Two of these cross the underside of a benchtop scanner's frame and carry its bed, 80 a year. From the middle of the top face, the two side beams lie against it with 8 mm slots, fitted with M5 slot nuts, at 390 mm to either side; three bed planks, each 250 mm wide and level with the beams' undersides, have M5 threads through 8 mm of metal at 100, 150 and 350 mm to either side, and the bench is 25 mm below. A centred 15 kg sample puts 75 N on its middle and should sag it less than 0.5 mm, while the same sample at the planks' overhanging ends puts 200 N there, which it must survive.

With only 25 mm down to the bench, I take 40 × 20 mm flat bar in 6063-T6, 810 mm long, which leaves 5 mm of air. Between the slots it spans 780 mm, so 75 N at the middle sags it 75 × 780³ / (48 × 70,000 × 26,667) = 0.40 mm. At 200 N the sag is about 1.1 mm, but the stress is only 200 × 780 / 4 / 2,667 = 15 MPa.

All eight screws go up from below, so the bed's top stays clear. Their 5.5 mm holes have 10 mm counterbores 8 mm deep, which sink an M5 cap head 3 mm below the surface. The 12 mm left under the head lets one screw, M5 × 20, serve both beams and planks with 8 mm of reach. The bar is sawn, drilled and counterbored; no face needs milling.

The model, in CadQuery:

```python
"""Bed bearer."""

import cadquery as cq

WIDTH = 870
BEAM = 60
SLOT_PITCH = 30
SPAN = WIDTH - 2 * BEAM
SIDE_X = (WIDTH - BEAM) / 2
INNER_SLOT = SIDE_X - SLOT_PITCH / 2
PLANK = SPAN / 3
BED_PITCH = 50
BEARER, BEARER_SINK = (2 * SIDE_X, 40, 20), 8
BEARER_BOLTS = [(-INNER_SLOT, 0), (INNER_SLOT, 0)]
BED_BOLTS = [(x + dx, 0) for x in (-PLANK, 0, PLANK) for dx in (-2 * BED_PITCH, 2 * BED_PITCH)]

centre = (0, 0, -BEARER[2] / 2)

result = (
    cq.Workplane("XY", origin=centre)
    .box(*BEARER)
    .faces("<Z")
    .workplane()
    .pushPoints(BEARER_BOLTS + BED_BOLTS)
    .cboreHole(5.5, 10, BEARER_SINK)
)
```
